- Four cross members tie the posts of a plasma cleaner cabinet, front and rear, at two heights. One design for all four is wanted, 240 a year.
- Datum: the left post's inner face. The right post's is 605 mm away. The posts are 40 mm square tubes, and the part lies flush with them.
- Lower pair: two chamber bearers, 40 mm wide, rest on top with their middles at 128.5 and 428.5 mm. A gas tray is screwed down at 15.5 and 89.5 mm.
- Upper pair: a generator deck is screwed down at 15.5 and 462.5 mm.
- Tray and deck have 7 mm holes for M5, over the middle of the part's width. They slide in from the rear, across its top.
- Four lugs for an electrical plate join the inner faces at 489.5 mm.
- Worst load: chamber and door, 85 kg, most of it on the lower front member. To be safe, let that carry it all: 417 N at each bearer.

The lower front rail decides the section. With 417 N at each bearer, the right end carries 384 N, and the moment under the right bearer is 384 x 176.5 = 68 N·m. A box tube 40 wide, 30 high and 2 mm thick has a section modulus of about 2400 mm³, so it sees 28 MPa, far below the 235 MPa of S235. The 40 mm width matches the posts.

The tube is sawn to 605 mm and welded between them. Tray and deck need M5 threads that a 2 mm wall cannot give, so the top has holes for rivet nuts. They are countersunk, so that tray and deck lie flat on the rail.

There are three holes, at 15.5, 89.5 and 462.5 mm. Each rail uses two of them, so one drilled part serves all four places. All three lie clear of the bearers. The holes also vent the tube while its ends are welded shut.

The model, in FreeCAD:

```python
"""Shelf rail. Origin in the middle of the tube, x to the right, z up; the left post's inner face is at x = -302.5."""

import FreeCAD as App
import Part
from FreeCAD import Vector

WIDTH = 685
POST, RAIL_H, TUBE_WALL, TUBE_R = 40, 30, 2, 2.5
SPAN_X = WIDTH - 2 * POST
RIVET_NUT_D = 7
RIVET_NUT_HEAD = 9
GAS_X = -250
GAS_SCREW_X = 37
DECK_SCREW_XS = (GAS_X - GAS_SCREW_X, 160)


def slab(a, b, radius, length):
    """A rectangle with round corners, extruded along x."""
    box = Part.makeBox(length, a, b, Vector(-length / 2, -a / 2, -b / 2))
    return box.makeFillet(radius, [e for e in box.Edges if e.BoundBox.XLength > length / 2])


def box_tube(a, b, length):
    outer = slab(a, b, TUBE_R, length)
    inner = slab(a - 2 * TUBE_WALL, b - 2 * TUBE_WALL, TUBE_R - TUBE_WALL, length)
    return outer.cut(inner)


def rivet_nut_hole(mouth, along):
    head, body = RIVET_NUT_HEAD / 2, RIVET_NUT_D / 2
    sink = Part.makeCone(head, body, head - body, mouth, along)
    # runs past the wall into the hollow of the tube
    bore = Part.makeCylinder(body, TUBE_WALL, mouth + along * (head - body), along)
    return sink.fuse(bore)


rail = box_tube(POST, RAIL_H, SPAN_X)
for x in (*DECK_SCREW_XS, GAS_X + GAS_SCREW_X):
    rail = rail.cut(rivet_nut_hole(Vector(x, 0, RAIL_H / 2), Vector(0, 0, -1)))

result = rail
Part.show(result)
```
